A small quadrotor's arms are thin square tubes, bolted at the root between two plates. The bolts would crush the tube, so its root needs support from inside. Distances run along the arm from the aircraft's centre.

- Tube: 12 mm square outside, 10 mm inside, starting at 24.
- Vertical M3 bolts at 30 and 41 pull the plates onto the tube.
- An upright plate 2 mm thick passes through the tube's vertical mid-plane, from 47 to 66. The tube's own slot locates it.
- Horizontal M3 bolts cross at 59, 82 and 96. The last two carry a leg: a hard landing puts 47 N on its foot, 133 mm below the tube's axis, 15 N of it sideways.
- The arm is pushed endways between the plates, which already stand 12 mm apart, and must find its way in.
- Keep the inner 15 mm round the centre free.
- Flying weight counts. 400 a year.

The part has to fill the tube wherever a bolt squeezes it, and still let a plate and five bolts through. I print it in PA12: slot, cross holes and bore come in one step, without a mould.

The body is 9.7 mm square, which leaves 0.15 mm a side for glue. It runs from 24 to 103, past the last bolt at 96. A 6.5 mm bore along the middle saves weight and leaves walls of 1.6 mm.

The tube locates the upright plate and the bolts, so the plug keeps clear of them: its slot is 2.35 mm wide and its holes are 3.4 mm.

At the inner end a nose 11.8 mm square stops against the tube's end, which sets the depth while the glue cures. It tapers at 20 degrees over 3 mm to about 9.6 mm, and so leads the arm into the 12 mm gap.

The model, in FreeCAD:

```python
"""Arm plug."""

import math

import FreeCAD as App
import Part
from FreeCAD import Vector

M3_CLEAR = 3.2
ARM_W = 12
ARM_WALL = 1
ARM_ROOT = 24
CORE_BOLTS = (30, 41)
COLUMN_BOLT = 59
LEG_BOLTS = (82, 96)
PLUG_W, PLUG_END, PLUG_BORE = ARM_W - 2 * ARM_WALL - 0.3, 103, 6.5  # glue fills the gap to the tube's bore
PLUG_NOSE, PLUG_TAPER = 3, 20  # stops on the tube's end and leads it in between the core plates
PLATE = 2
SLOT = PLATE + 0.05  # the tube's own slot, a push fit on the upright plate; the plug's is 0.3 wider
COLUMN_IN = 47
COLUMN_OUT = 66


def square(x, width):
    """A square wire across the arm at x."""
    h = width / 2
    return Part.makePolygon([
        Vector(x, -h, -h), Vector(x, h, -h), Vector(x, h, h), Vector(x, -h, h), Vector(x, -h, -h),
    ])


plug = Part.makeBox(PLUG_END - ARM_ROOT, PLUG_W, PLUG_W, Vector(ARM_ROOT, -PLUG_W / 2, -PLUG_W / 2))
plug = plug.makeChamfer(0.6, [e for e in plug.Edges if e.CenterOfMass.x > PLUG_END - 0.01])

nose_w = ARM_W - 0.2
nose_tip = nose_w - 2 * PLUG_NOSE * math.tan(math.radians(PLUG_TAPER))
nose = Part.makeLoft([square(ARM_ROOT, nose_w), square(ARM_ROOT - PLUG_NOSE, nose_tip)], True, True)
plug = plug.fuse(nose).removeSplitter()

plug = plug.cut(Part.makeCylinder(PLUG_BORE / 2, PLUG_END, Vector(0, 0, 0), Vector(1, 0, 0)))

r = (SLOT + 0.3) / 2
z = -ARM_W
slot = Part.Wire([
    Part.LineSegment(Vector(COLUMN_IN, -r, z), Vector(COLUMN_OUT, -r, z)).toShape(),
    Part.Arc(Vector(COLUMN_OUT, -r, z), Vector(COLUMN_OUT + r, 0, z), Vector(COLUMN_OUT, r, z)).toShape(),
    Part.LineSegment(Vector(COLUMN_OUT, r, z), Vector(COLUMN_IN, r, z)).toShape(),
    Part.Arc(Vector(COLUMN_IN, r, z), Vector(COLUMN_IN - r, 0, z), Vector(COLUMN_IN, -r, z)).toShape(),
])
plug = plug.cut(Part.Face(slot).extrude(Vector(0, 0, 2 * ARM_W)))

for x in CORE_BOLTS:
    plug = plug.cut(Part.makeCylinder(M3_CLEAR / 2 + 0.1, 2 * ARM_W, Vector(x, 0, -ARM_W)))
for x in (COLUMN_BOLT, *LEG_BOLTS):
    plug = plug.cut(Part.makeCylinder(M3_CLEAR / 2 + 0.1, 2 * ARM_W, Vector(x, -ARM_W, 0), Vector(0, 1, 0)))

result = plug
Part.show(result)
```
